A robot's cables roll in a loop round its pedestal, and this cover keeps weld spatter and hands off them. Heights count from the floor, radii from the upright main axis.

- Below is a fixed deck at 98 mm, notched for the floor bolts and for a lift truck's forks. At each side, over a length of 326 mm, it ends at a radius of 340 mm. In the notches and beyond that edge the foot lies at 35 mm. Above, a disc turns at 497 mm.
- Fixed parts inside come out to a radius of 358 mm; the cable loop comes out to 263 mm, and on one side its elbow to 285 mm. A stop pin hangs from the disc and turns with it, out to 320 mm.
- At the rear, two flat wings stand at 45° to the fore-and-aft line, their outer faces 363.5 mm from the axis. Each has three M6 threads, 108 mm to the rear, measured along the wing, of the foot of the perpendicular from the axis, at heights of 150, 296 and 442 mm.
- At the front, two pads with M6 threads lie at the same radius, 30° to each side, at a height of 113 mm.
- It must come off by hand while the robot stands complete.
- No load but knocks. 1,200 a year.

Since the disc above never comes off in service, the cover cannot lift away. It has to open and leave forwards, so it is one springy C of thin sheet.

DC01, 1.52 mm thick, is laser cut and rolled to an outside radius of 365 mm. Then twenty tongues are folded in along its lower edge, and it is painted black. Three quarters of a circle run out into two straight tails of 130 mm, which lie flat on the wings. The tail ends stand 330 mm apart and must open to about 583 mm to pass the cable loop on one side and, if the disc has stopped so, the stop pin on the other. Treated as a split ring, that bends the sheet to roughly 253 × 210,000 × 1.52 / (3π × 364²) = 65 MPa. Near the front, where it bends most, the tongues' roots stiffen 28% of the lower edge, and the sheet between them takes about 65 / 0.72 = 90 MPa. DC01 bears 140 MPa or more, so it springs back.

It stands from 105 to 487 mm high, 7 mm over the deck and 10 mm under the turning disc. But where the deck is cut back, a plain edge leaves a gap of 23 mm or more inside it, and fingers can reach up through that to the cables. So the tongues reach up to 30 mm inward there, and leave no opening wider than 11 mm. They are of steel because a finger lifts a soft rubber lip. They keep 5 mm clear of the fixed parts, and pass under the cable loop when the cover is drawn off. Eight Ø7 holes give the M6 screws 1 mm of float, which a rolled sheet needs.

The part in CadQuery (millimetres):

```python
"""Base cover. With its eight screws out, it springs open by hand and draws off forward."""

from math import cos, radians, sin, sqrt
import cadquery as cq

COVER_R, COVER_T, COVER_Z, COVER_TAIL = 365, 1.52, (105, 487), 130
COVER_INNER = COVER_R - COVER_T
COVER_PAD_ANGLES = (150, 210)
COVER_PAD_SCREW_Z = 113


def polar(r, angle):
    return r * cos(radians(angle)), r * sin(radians(angle))


COVER_SCREW_AT = 108
COVER_SCREW_Z = (150, 296, 442)
COVER_HOLE_D = 7


def on_tail(along, out=0.0, way=1):
    """A point of the cover's straight tail: from where it leaves the drum, and outward from its inner face."""
    return (COVER_INNER + out + along) / sqrt(2), way * (COVER_INNER + out - along) / sqrt(2)


# Tongues, folded in from the lower edge, close the deck's notches to fingers. Their bends are drawn sharp
TONGUE_ROOT_R = COVER_R - 0.4  # within the sheet's thickness


def side_tongue(angle):
    """It reaches over the deck's edge at the side. Its root is narrow, so that the sheet can still bend."""
    half = [(TONGUE_ROOT_R, 2), (357, 2), (357, 4.2), (338, 4.2)]
    return [polar(r, angle + a) for r, a in half] + [polar(r, angle - a) for r, a in reversed(half)]


TONGUES = [  # in plan, on the far side; the near side mirrors them
    [(-350.6, 100), (-338.3, 136), (-330, 136), (-330, 72), (-350, 72), (-343.5, 100)],  # front notch for the floor bolts
    [(-288, 223.6), (-262.5, 253), (-254, 253), (-254, 217), (-288, 217)],  # front fork slot
    *(side_tongue(angle) for angle in range(65, 116, 10)),
    [(288, 227.6), (262.6, 253), (254, 253), (254, 217), (288, 217)],  # rear fork slot, under the straight tail
    [(304.3, 211.3), (347.8, 167.8), (332, 152), (300, 207)],
]

cover = (
    cq.Workplane("XY", origin=(0, 0, COVER_Z[0]))
    .moveTo(*on_tail(0))
    .threePointArc((-COVER_INNER, 0), on_tail(0, 0, -1))
    .lineTo(*on_tail(COVER_TAIL, 0, -1))
    .lineTo(*on_tail(COVER_TAIL, COVER_T, -1))
    .lineTo(*on_tail(0, COVER_T, -1))
    .threePointArc((-COVER_R, 0), on_tail(0, COVER_T))
    .lineTo(*on_tail(COVER_TAIL, COVER_T))
    .lineTo(*on_tail(COVER_TAIL))
    .close()
    .extrude(COVER_Z[1] - COVER_Z[0])
)

tongues = cq.Workplane("XY", origin=(0, 0, COVER_Z[0]))
for tongue in TONGUES:
    for way in (1, -1):
        tongues = tongues.polyline([(x, way * y) for x, y in tongue]).close()
cover = cover.union(tongues.extrude(COVER_T))

# Screw holes in the two tails
for way in (1, -1):
    wing = cq.Plane(origin=(*on_tail(COVER_SCREW_AT, 0, way), 0), xDir=(0, 0, 1), normal=(1, way, 0))
    cover = cover.cut(
        cq.Workplane(wing)
        .pushPoints([(z, 0) for z in COVER_SCREW_Z])
        .circle(COVER_HOLE_D / 2)
        .extrude(2 * COVER_T, both=True)
    )

# Screw holes at the front pads
for angle in COVER_PAD_ANGLES:
    pad = cq.Plane(origin=(*polar(COVER_INNER, angle), COVER_PAD_SCREW_Z), xDir=(0, 0, 1), normal=(*polar(1, angle), 0))
    cover = cover.cut(cq.Workplane(pad).circle(COVER_HOLE_D / 2).extrude(2 * COVER_T, both=True))

result = cover
```
